The shaft of a 3,000 rpm motor, 3.18 Nm rated and 6.4 at peak, runs through a drive wheel to the gears and to a brake that holds 6 Nm. From one datum along the axis it carries a 17 mm bore bearing at −117.5 to −105.5, a rotor of 18 mm bore at −87 to −43 with a 6 × 28 mm key, a 20 mm bore bearing at 16 to 28 with a circlip on its motor side, a 30 mm seal at 31 to 38, and a 15 mm seal at 77 to 84; between the seals it drives an 82-tooth left-hand gear, module 1.25, helix 12.4°, at 59.2 to 73.2 on 64 mm centres. The brake's hub, 12 mm bore with a 4 × 10 mm key and a circlip, sits at 89 to 101, and 1,500 shafts are needed a year.

Sixty-four millimetre centres leave 18 teeth for the pinion, too small to bore and key, so I cut it in the shaft itself. That asks for a case-hardening steel: 16MnCr5, turned with a tailstock, hobbed, hardened, then ground on the journals.

From the front bearing's shoulder the diameters fall towards the motor end: 20, 19.7, 18 and 17 mm. Bearing, rotor and rear bearing each slide freely until they reach their own seat. On the other side the 30 mm seal must pass the pinion, whose tips are 25.5 mm across.

A 19.5 mm neck ahead of the pinion lies just below the 19.9 mm tooth roots, so the hob runs out freely. The far tooth ends are chamfered 0.8 mm, since the gear slides on from there.

The thinnest driven part is the 12 mm end. Even on the 9.5 mm left beside the keyseat, 6 Nm gives only 36 MPa.

CAD program (FreeCAD, mm):

```python
"""Motor shaft."""

import math
import FreeCAD as App
import Part
from FreeCAD import Vector


class Gear:
    def __init__(self, module, teeth, helix, shift, backlash, start, end, topped=0):
        self.module, self.teeth, self.helix, self.shift = module, teeth, helix, shift
        self.backlash, self.start, self.end, self.topped = backlash, start, end, topped


class Bearing:
    def __init__(self, bore, outside, width):
        self.bore, self.outside, self.width = bore, outside, width


class Keyway:
    def __init__(self, width, depth, length, middle):
        self.width, self.depth, self.length, self.middle = width, depth, length, middle


TIGHT = 0.01
PRESS = 0.03
SLIP = 0.02
CENTRES = 64
HELIX = math.degrees(math.acos(1.25 * (18 + 82) / 2 / CENTRES))
MOTOR_PINION = Gear(1.25, 18, HELIX, 0, 0.06, 58.2, 73.7)
HELICAL_GEAR = Gear(1.25, 82, -HELIX, 0, 0.08, 59.2, 73.2)
TOOTH_CHAMFER = 0.8  # on the ends that slide into mesh
GEAR_KEY = Keyway(5, 3, 12, (HELICAL_GEAR.start + HELICAL_GEAR.end) / 2)  # DIN 6885
COVER_SEAL = Bearing(15, 26, 7)
STATOR_TO = -43
ROTOR_BORE = 18
ROTOR_FROM = -87
ROTOR_KEY = Keyway(6, 3.5, 28, (ROTOR_FROM + STATOR_TO) / 2)  # DIN 6885
REAR_BEARING = Bearing(17, 40, 12)
REAR_BEARING_AT = -117.5
FRONT_BEARING, FRONT_BEARING_AT = Bearing(20, 42, 12), 16  # 6004
MOTOR_SEAL, MOTOR_SEAL_AT = Bearing(30, 40, 7), 31  # DIN 3760; its free lip, 29, clears the pinion's tips by 1.7 a side
HUB_BORE = 12
HUB_FROM = 89
HUB_TO = 101
HUB_KEY = Keyway(4, 2.5, 10, (HUB_FROM + HUB_TO) / 2)  # DIN 6885


def polar(radius, angle):
    return Vector(radius * math.cos(math.radians(angle)), radius * math.sin(math.radians(angle)), 0)


def pitch_d(gear):
    return gear.module * gear.teeth / math.cos(math.radians(gear.helix))


def tip_d(gear):
    return pitch_d(gear) + 2 * gear.module * (gear.shift + 1) - 2 * gear.topped


def root_d(gear):
    return pitch_d(gear) + 2 * gear.module * (gear.shift - 1.25)


def twist(gear, length):
    return math.degrees(2 * length * math.tan(math.radians(gear.helix)) / pitch_d(gear))


def chamfered(profile):
    """The profile's points in the XZ plane, with each chamfer worked out."""
    spots, points = [Vector(p[0] / 2, 0, p[1]) for p in profile], []
    for k, (spot, given) in enumerate(zip(spots, profile)):
        if len(given) > 2:
            for side in (spots[k - 1], spots[(k + 1) % len(spots)]):
                points.append(spot + (side - spot).normalize() * given[2])
        else:
            points.append(spot)
    return points


def turned(profile):
    points = chamfered(profile)
    section = Part.Face(Part.makePolygon(points + [points[0]]))
    return section.revolve(Vector(0, 0, 0), Vector(0, 0, 1), 360)


def keyseat(key, shaft_d):
    x, r = shaft_d / 2 - key.depth, key.width / 2
    low, high = key.middle - key.length / 2, key.middle + key.length / 2
    a, b = Vector(x, -r, low + r), Vector(x, -r, high - r)
    c, d = Vector(x, r, high - r), Vector(x, r, low + r)
    slot = Part.Wire([
        Part.LineSegment(a, b).toShape(),
        Part.Arc(b, Vector(x, 0, high), c).toShape(),
        Part.LineSegment(c, d).toShape(),
        Part.Arc(d, Vector(x, 0, low), a).toShape(),
    ])
    return Part.Face(slot).extrude(Vector(2 * key.depth, 0, 0))


def flank_points(gear, root_r, tip_r, steps=5):
    """One involute flank from root to tip, as (radius, angle from the tooth's middle)."""
    normal = math.radians(20)
    across = math.atan(math.tan(normal) / math.cos(math.radians(gear.helix)))
    base_r = pitch_d(gear) / 2 * math.cos(across)
    half = (math.pi / 2 + 2 * gear.shift * math.tan(normal)) / gear.teeth - gear.backlash / pitch_d(gear) + math.tan(across) - across
    first, last = (math.sqrt(max(r / base_r, 1) ** 2 - 1) for r in (root_r, tip_r))
    rolls = [math.sqrt(first ** 2 + (last ** 2 - first ** 2) * k / steps) for k in range(steps + 1)]
    return [(base_r * math.hypot(1, t), math.degrees(half - t + math.atan(t))) for t in rolls]


def tooth_outline(gear, root_r, tip_r, turn):
    """The wire round all the teeth, at z = 0; one stands at the angle turn."""
    flank, step = flank_points(gear, root_r, tip_r), 360 / gear.teeth
    foot, tip = flank[0][1], flank[-1][1]
    edges = []
    for k in range(gear.teeth):
        middle = turn + k * step
        rising = Part.BSplineCurve()
        rising.interpolate([polar(r, middle - a) for r, a in flank])
        falling = Part.BSplineCurve()
        falling.interpolate([polar(r, middle + a) for r, a in reversed(flank)])
        undercut = flank[0][0] > root_r + 0.01
        if undercut:
            edges.append(Part.LineSegment(polar(root_r, middle - foot), polar(flank[0][0], middle - foot)).toShape())
        edges.append(rising.toShape())
        edges.append(Part.Arc(*(polar(tip_r, middle + a) for a in (-tip, 0, tip))).toShape())
        edges.append(falling.toShape())
        if undercut:
            edges.append(Part.LineSegment(polar(flank[0][0], middle + foot), polar(root_r, middle + foot)).toShape())
        edges.append(Part.Arc(*(polar(root_r, middle + a) for a in (foot, step / 2, step - foot))).toShape())
    return Part.Wire(edges)


def toothed(gear, turn=0):
    """The solid of an outer gear's teeth; in the middle of the first mesh one stands at the angle turn."""
    width = gear.end - gear.start
    outline = tooth_outline(gear, root_d(gear) / 2, tip_d(gear) / 2, turn - twist(gear, GEAR_KEY.middle - gear.start))
    spine = Part.Wire(Part.makeLine(Vector(0, 0, 0), Vector(0, 0, width)))
    helix = Part.Wire(Part.makeHelix(360 / twist(gear, width) * width, width, 1))
    sweep = Part.BRepOffsetAPI.MakePipeShell(spine)
    sweep.setAuxiliarySpine(helix, False, 0)
    sweep.add(outline)
    sweep.build()
    sweep.makeSolid()
    return sweep.shape().translated(Vector(0, 0, gear.start))


def tooth_chamfer(gear, face):
    """What the chamfer takes off the tips at that face."""
    way = 1 if face == gear.start else -1
    return turned([(tip_d(gear) - 2 * TOOTH_CHAMFER - 2, face - way), (tip_d(gear) + 2, face - way), (tip_d(gear) + 2, face + way * (TOOTH_CHAMFER + 1))])


FRONT_BEARING_TO = FRONT_BEARING_AT + FRONT_BEARING.width
FRONT_CLIP_D, FRONT_CLIP_THICK, HUB_CLIP_D, HUB_CLIP_THICK = 19, 1.2, 11.5, 1  # DIN 471 20 and 12
SHAFT_FROM, SHAFT_TO, CENTRE_DEPTH = REAR_BEARING_AT - 0.5, HUB_TO + 3, 3.5
SHAFT_COLLAR, SHAFT_SHOULDER_D = (FRONT_BEARING_TO, MOTOR_SEAL_AT + MOTOR_SEAL.width + 2), 26
MOTOR_SHAFT = [(REAR_BEARING.bore + TIGHT, SHAFT_FROM, 1), (REAR_BEARING.bore + TIGHT, ROTOR_FROM), (ROTOR_BORE + PRESS, ROTOR_FROM + 2), (ROTOR_BORE + PRESS, STATOR_TO),
               (19.7, STATOR_TO), (19.7, FRONT_BEARING_AT - 6), (FRONT_BEARING.bore + TIGHT, FRONT_BEARING_AT - 5), (FRONT_BEARING.bore + TIGHT, FRONT_BEARING_AT - FRONT_CLIP_THICK - 0.1),
               (FRONT_CLIP_D, FRONT_BEARING_AT - FRONT_CLIP_THICK - 0.1), (FRONT_CLIP_D, FRONT_BEARING_AT), (FRONT_BEARING.bore + TIGHT, FRONT_BEARING_AT),
               (FRONT_BEARING.bore + TIGHT, SHAFT_COLLAR[0]), (SHAFT_SHOULDER_D, SHAFT_COLLAR[0]), (MOTOR_SEAL.bore, MOTOR_SEAL_AT), (MOTOR_SEAL.bore, SHAFT_COLLAR[1], 1.5), (19.5, SHAFT_COLLAR[1]),
               (19.5, MOTOR_PINION.start), (tip_d(MOTOR_PINION), MOTOR_PINION.start), (tip_d(MOTOR_PINION), MOTOR_PINION.end, TOOTH_CHAMFER), (COVER_SEAL.bore, MOTOR_PINION.end),
               (COVER_SEAL.bore, HUB_FROM, 0.7), (HUB_BORE - SLIP, HUB_FROM), (HUB_BORE - SLIP, HUB_TO), (HUB_CLIP_D, HUB_TO), (HUB_CLIP_D, HUB_TO + HUB_CLIP_THICK + 0.1),
               (HUB_BORE - SLIP, HUB_TO + HUB_CLIP_THICK + 0.1), (HUB_BORE - SLIP, SHAFT_TO, 0.5)]


def pinion_shaft(profile, gear, turn, leading):
    """A turned shaft with centre holes, and teeth cut in its collar; their leading end is chamfered."""
    start, end = profile[0][1], profile[-1][1]
    shaft = turned([(0, start), *profile, (0, end)])
    shaft = shaft.cut(Part.makeCylinder(tip_d(gear) / 2, gear.end - gear.start, Vector(0, 0, gear.start)))
    teeth = toothed(gear, turn).cut(tooth_chamfer(gear, leading))
    shaft = shaft.fuse(teeth)
    for station, way in ((start, 1), (end, -1)):
        shaft = shaft.cut(Part.makeCone(CENTRE_DEPTH * math.tan(math.radians(30)), 0, CENTRE_DEPTH, Vector(0, 0, station), Vector(0, 0, way)))
    return shaft


shaft = pinion_shaft(MOTOR_SHAFT, MOTOR_PINION, 90, MOTOR_PINION.end)
shaft = shaft.cut(keyseat(ROTOR_KEY, ROTOR_BORE))
shaft = shaft.cut(keyseat(HUB_KEY, HUB_BORE))

result = shaft
Part.show(result)
```
